Design the shaft of a small outrunner motor that drives a propeller directly, anticlockwise seen from above. Heights are in mm from the motor's mounting face, upward.

- Two 684 ball bearings (bore 4, inner ring 5.6 outside) at 0 to 4 and 22 to 26.
- A 0.3 shim and a DIN 6799 size 3.2 E-clip, 0.6 thick, go under the lower inner ring.
- The aluminium rotor cap has a 6.5 bore from 28 to 33 and must turn with the shaft.
- The propeller's blind M6 nut seats on the cap at 33; its thread ends at 42.5. Drag must tighten it.

The propeller pulls up with 12.5 N and takes 0.18 N m at 9,800 rpm. Below the mounting face there is an opening of 9 diameter. The motor runs outdoors in dry weather. We need 8,000 a year.

Drag on an anticlockwise propeller turns its nut clockwise on the stud, so the M6 thread is right-handed. It runs from 34.5 to 41.5 mm and stops 1 mm short of the nut's blind end.

The shaft is turned from 420 stainless, which can be hardened for the bearing journal and resists damp; the journal is then ground. From the 4 mm journal it steps to 5.2 mm at the upper bearing. That is less than the inner ring's 5.6 mm, so only the inner ring is touched. A 7.8 mm collar above gives the cap a shoulder at 28 mm. The cap presses onto a 6.53 mm seat, 0.03 mm over its bore.

Thrust pulls the shaft up against the E-clip, in a 0.7 mm groove just under the shim. The thread relief, 4.6 mm across, is the weakest section under torque: 16 x 180/(π x 4.6³) = 9 MPa.

CAD program (build123d, mm):

```python
"""Right-hand shaft."""

from build123d import *

POST_TOP = 26
BEARING_BORE = 4
CAP_ROOF = 28
CAP_TOP = 33
SEAT_D, SHAFT_COLLAR_D, SHAFT_COLLAR_H, SHAFT_STEP_D = 6.5, 7.8, 1, 5.2
PRESS = 0.03
STUD_D = 6
STUD_TOP = 41.5
STUD_RELIEF = (4.6, 2)
SHIM, CLIP_GROOVE, CLIP_T, SHAFT_END = 0.3, 3.2, 0.6, -2.2  # DIN 6799 size 3.2


def profile(points):
    """Half the section of a round piece, as radius and height."""
    with BuildSketch(Plane.XZ, mode=Mode.PRIVATE) as sketch:
        with BuildLine():
            Polyline(*points, close=True)
        make_face()
    return sketch.sketch


journal, seat, stud, groove = BEARING_BORE / 2, (SEAT_D + PRESS) / 2, STUD_D / 2, -SHIM - CLIP_T - 0.1
collar, seat_top = CAP_ROOF - SHAFT_COLLAR_H, CAP_TOP - 0.5
with BuildPart() as piece:
    revolve(profile([
        (0, SHAFT_END), (journal - 0.3, SHAFT_END), (journal, SHAFT_END + 0.3), (journal, groove), (CLIP_GROOVE / 2, groove), (CLIP_GROOVE / 2, -SHIM), (journal, -SHIM),
        (journal, POST_TOP), (SHAFT_STEP_D / 2, POST_TOP), (SHAFT_STEP_D / 2, collar), (SHAFT_COLLAR_D / 2, collar), (SHAFT_COLLAR_D / 2, CAP_ROOF), (seat, CAP_ROOF),
        (seat, seat_top - 0.3), (seat - 0.3, seat_top), (STUD_RELIEF[0] / 2, seat_top), (STUD_RELIEF[0] / 2, seat_top + STUD_RELIEF[1]), (stud, seat_top + STUD_RELIEF[1]),
        (stud, STUD_TOP - 0.7), (stud - 0.7, STUD_TOP), (0, STUD_TOP)]))

result = piece.part
```
